- Closes the driven end of a ball screw axis and takes the screw's thrust, up to 3.9 kN either way.
- Datum: the axis body's end face, centreline and base face; positions are (across, up) in mm.
- Body, 120 wide: M5 threads at (±50, 54) and (±44, 4.5); 4.4 mm guide holes at (±33, 6). Holes scatter by 0.15, so the part must be centred on the screw before tightening, yet never stand below the base face.
- Screw at (0, 30): bearing pair, 28 outside, 16 wide, tolerance 0/−0.2. A plate clamps it from inside with M4 screws at (±10, 30 ± 17.5).
- Outside: motor plate with a 36 bore on the screw's axis, M5 screws at (±17, 30 ± 17).
- Inside: two buffers with M6 studs, 8 long, at (±36, 46).
- Top, at height 62: dust strip, held by M3 screws 6 from the end face, at 0 and ±25.
- 300 a year, in metal dust.

Bores and threads from three sides, at 300 a year, call for milling from 6061-T6 plate.

The bearing seat is 28 H7 and 15.7 mm deep. The pair stands 0.3 mm proud, or 0.1 mm at its narrowest, so the clamping plate always grips it. A 20 mm block with a 3 mm pilot leaves 7.3 mm behind the bearings. Shear there is 3,900 / (π × 28 × 7.3) = 6 MPa.

The 35.95 mm pilot centres the motor plate on the screw.

Two 4 mm pins are pressed in. In 4.4 mm holes they guide the block on and leave 0.2 mm each way for centring; the 5.5 mm screw holes allow the same. The underside is 0.3 mm above the base face, so a shifted block never protrudes.

The lower screws sit so near the base that their 9.5 mm counterbores open through the underside.

The model, in FreeCAD:

```python
"""Drive block 16: x across, y up from the base face, z outward from the body's end face."""

import FreeCAD as App
import Part
from FreeCAD import Vector

PITCH = {3: 0.5, 4: 0.7, 5: 0.8, 6: 1}
TAP_DRILL = {3: 2.5, 4: 3.3, 5: 4.2, 6: 5}
CLEARANCE = {3: 3.4, 4: 4.5, 5: 5.5, 6: 6.6}
COUNTERBORE = {3: 6.5, 4: 8, 5: 9.5, 6: 11}
RUN_OUT = 3  # pitches of tap drill under a blind thread
REAM_STOCK, REAM_RUN_OUT = 0.2, 1
LEAD_IN = 0.5
AXIS, BUFFER_Z = 30, 46  # the heights of the screw and of the buffers
FIXED_OUTSIDE, FIXED_WIDTH = 28, 8
WIDTH, HEIGHT = 120, 62
PORT_Y = 50
PORT_Z = 54
CLAMP_HOLE_X = 6
CLAMP_HOLES_Y = (-25, 0, 25)
CLAMP_THREAD = 5.6
BLOCK_T = 20
BLOCK_BOLT_Y = 44
BLOCK_BOLT_Z = 4.5
BLOCK_SINK = 5.5
BLOCK_BOLTS = [(side * x, y) for side in (-1, 1) for x, y in ((PORT_Y, PORT_Z), (BLOCK_BOLT_Y, BLOCK_BOLT_Z))]
BLOCK_DOWELS = [(-33, 6), (33, 6)]
BLOCK_RELIEF = 0.3  # so that a centred block never stands proud of the base face
DOWEL = 4
DOWEL_L = 12
DOWEL_GRIP = 0.02  # the hole that keeps a dowel is reamed this much under
BUFFER_Y = 36
BUFFER_STUD = 6
BUFFER_THREAD = 10.5
PILOT_D, PILOT_H, PILOT_PLAY = 36, 3, 0.05  # centres the motor plate
BEARING_NIP = 0.3  # the bearing pair stands proud by more than its width can fall short, so the retainer clamps it
SHOULDER = 2
RETAINER_BOLTS = [(x, y) for x in (-10, 10) for y in (-17.5, 17.5)]
RETAINER_THREAD = 9
PLATE_BOLTS = [(x, y) for x in (-17, 17) for y in (-17, 17)]
PLATE_THREAD = 12
UP = Vector(0, 0, 1)
DOWN = Vector(0, 0, -1)


def drilled(part, points, direction, d, depth):
    """The part with holes that start at these points and run in this direction."""
    for p in points:
        part = part.cut(Part.makeCylinder(d / 2, depth, p, direction))
    return part


def tapped(part, points, direction, size, depth):
    part = drilled(part, points, direction, size, depth)
    return drilled(part, points, direction, TAP_DRILL[size], depth + RUN_OUT * PITCH[size])


def reamed(part, points, direction, d, depth):
    part = drilled(part, points, direction, d, depth)
    return drilled(part, points, direction, round(d - REAM_STOCK, 1), depth + REAM_RUN_OUT)


def counterbored(part, points, direction, size, through, sink):
    part = drilled(part, points, direction, CLEARANCE[size], through)
    return drilled(part, points, direction, COUNTERBORE[size], sink)


def at_height(z, points):
    return [Vector(x, y, z) for x, y in points]


def buffer_spots():
    return [(-BUFFER_Y, BUFFER_Z), (BUFFER_Y, BUFFER_Z)]


def fixed_seat():
    """Depth of the bearing pair's seat in the drive block."""
    return 2 * FIXED_WIDTH - BEARING_NIP


def end_block_body():
    block = Part.makeBox(WIDTH, HEIGHT - BLOCK_RELIEF, BLOCK_T, Vector(-WIDTH / 2, BLOCK_RELIEF, 0))
    block = counterbored(block, at_height(BLOCK_T, BLOCK_BOLTS), DOWN, 5, BLOCK_T, BLOCK_SINK)
    for x in (-BLOCK_BOLT_Y, BLOCK_BOLT_Y):  # the lower counterbores open to the base face
        corner = Vector(x - COUNTERBORE[5] / 2, -BLOCK_BOLT_Z, BLOCK_T - BLOCK_SINK)
        block = block.cut(Part.makeBox(COUNTERBORE[5], 2 * BLOCK_BOLT_Z, BLOCK_SINK, corner))
    block = reamed(block, at_height(0, BLOCK_DOWELS), UP, DOWEL - DOWEL_GRIP, DOWEL_L / 2)
    block = tapped(block, at_height(0, buffer_spots()), UP, BUFFER_STUD, BUFFER_THREAD)
    clamp_holes = [Vector(x, HEIGHT, CLAMP_HOLE_X) for x in CLAMP_HOLES_Y]
    block = tapped(block, clamp_holes, Vector(0, -1, 0), 3, CLAMP_THREAD)
    return block.removeSplitter()


body = end_block_body()
pilot = Part.makeCylinder((PILOT_D - PILOT_PLAY) / 2, PILOT_H, Vector(0, AXIS, BLOCK_T))
block = body.fuse(pilot).removeSplitter()
pilot_rim = [e for e in block.Edges if e.BoundBox.ZMin > BLOCK_T + PILOT_H / 2]
block = block.makeChamfer(LEAD_IN, pilot_rim)

# H7 seat of the angular contact pair
seat = [Vector(0, AXIS, 0)]
block = drilled(block, seat, UP, FIXED_OUTSIDE, fixed_seat())
block = drilled(block, seat, UP, FIXED_OUTSIDE - 2 * SHOULDER, BLOCK_T + PILOT_H)
block = block.cut(Part.makeCone(FIXED_OUTSIDE / 2 + LEAD_IN, FIXED_OUTSIDE / 2, LEAD_IN, seat[0]))

block = tapped(block, at_height(0, [(x, AXIS + y) for x, y in RETAINER_BOLTS]), UP, 4, RETAINER_THREAD)
block = tapped(block, at_height(BLOCK_T, [(x, AXIS + y) for x, y in PLATE_BOLTS]), DOWN, 5, PLATE_THREAD)

result = block.removeSplitter()
Part.show(result)
```
